Needed: 480 a year of the part that carries the pivots of two suspension arms, one front and one rear, under a welded robot frame. Two of them stand 77 mm apart, face to face, and share the same pivots.

Datum: midway between the two pivot axes, at their height.

- Pivot axes: level, parallel, 30 mm to each side of the datum. Each takes a round steel piece of 15.9 to 15.95 mm.
- Frame: two 30 mm square steel tubes cross above, centred 130 mm to each side, undersides 30 mm above the datum.
- The arms' 42 mm pivot tubes turn 2 to 3 mm beside the part. The round pieces reach at least 9 mm past that gap.
- Load from a skidding wheel, at one pivot: 470 N along the axis, together with 1.2 kN fore and aft and 1 kN up or down.
- The pivots must line up through both parts after the frame is finished. Road spray.

The part hangs like a bridge between two tubes, and the load along the pivot is the one that bends it. With 470 N at 100 mm from one tube and 160 from the other, the moment is 29 N m. Beside a finished bore, 30 mm of plate height is left. At 8 mm thick that gives 90 MPa, with some 35 more from the loads in the plate's own plane. At 5 mm the sideways part alone would be 231 MPa, which is almost S235's yield.

It is laser cut from mild steel plate, as the outline is flat and it has to weld to the tubes. The top edge is straight and 290 mm long, to sit under both tubes out to their far sides. The lower edge rises from the pivots to the ends, where the moment fades, and its lower corners are rounded by 20 mm.

The two 16 mm bores are finished only after welding, in line with the neighbouring plate's, because welding heat would pull them out of line. A plate cut at that finished size would have no metal left to true them. So the program draws the plate as the laser cuts it, with two 14 mm holes, which leaves 1 mm all round for boring to 16.

CAD program (OpenSCAD, mm):

```openscad
// Pivot lug, lying flat: x runs fore and aft, y is up and the pivots run along z. The origin is the brief's datum, at mid-thickness.

$fn = 96;

TUBE = 30;
HALF = TUBE / 2;
RAIL_Z = 220;
POST_Y = 130;
PIVOT_BORE = 16;
PIVOT_HOLE = 14;  // as the laser cuts it; bored to PIVOT_BORE after welding, in line with the neighbouring plate's
PIVOT_LUG_T = 8;
WHEEL_D = 250;
WHEEL_Y = 250;
AXLE_Z = WHEEL_D / 2;
ARM_RUN = 220;
ARM_RISE = 50;
PIVOT_Y = WHEEL_Y - ARM_RUN;
PIVOT_Z = AXLE_Z + ARM_RISE;
CORNER_R = 20;
eps = 0.01;

top = RAIL_Z - HALF - PIVOT_Z;
end = POST_Y + HALF;
eye = PIVOT_BORE;

module outline() {
    // slope of the lower edges, and the rounded corner where they meet the bottom
    slope = atan2(top - HALF + eye, end - PIVOT_Y - eye);
    cx = PIVOT_Y + eye - CORNER_R * tan(slope / 2);
    cy = CORNER_R - eye;
    steps = 8;
    corner = [for (i = [0:steps])
        [cx + CORNER_R * sin(slope * i / steps), cy - CORNER_R * cos(slope * i / steps)]];

    polygon(concat(
        [[end, top], [-end, top], [-end, top - HALF]],
        [for (i = [steps:-1:0]) [-corner[i][0], corner[i][1]]],
        corner,
        [[end, top - HALF]]
    ));
}

difference() {
    linear_extrude(height = PIVOT_LUG_T, center = true)
        outline();
    for (x = [-PIVOT_Y, PIVOT_Y])
        translate([x, 0, 0])
            cylinder(h = PIVOT_LUG_T + 2 * eps, d = PIVOT_HOLE, center = true);
}
```
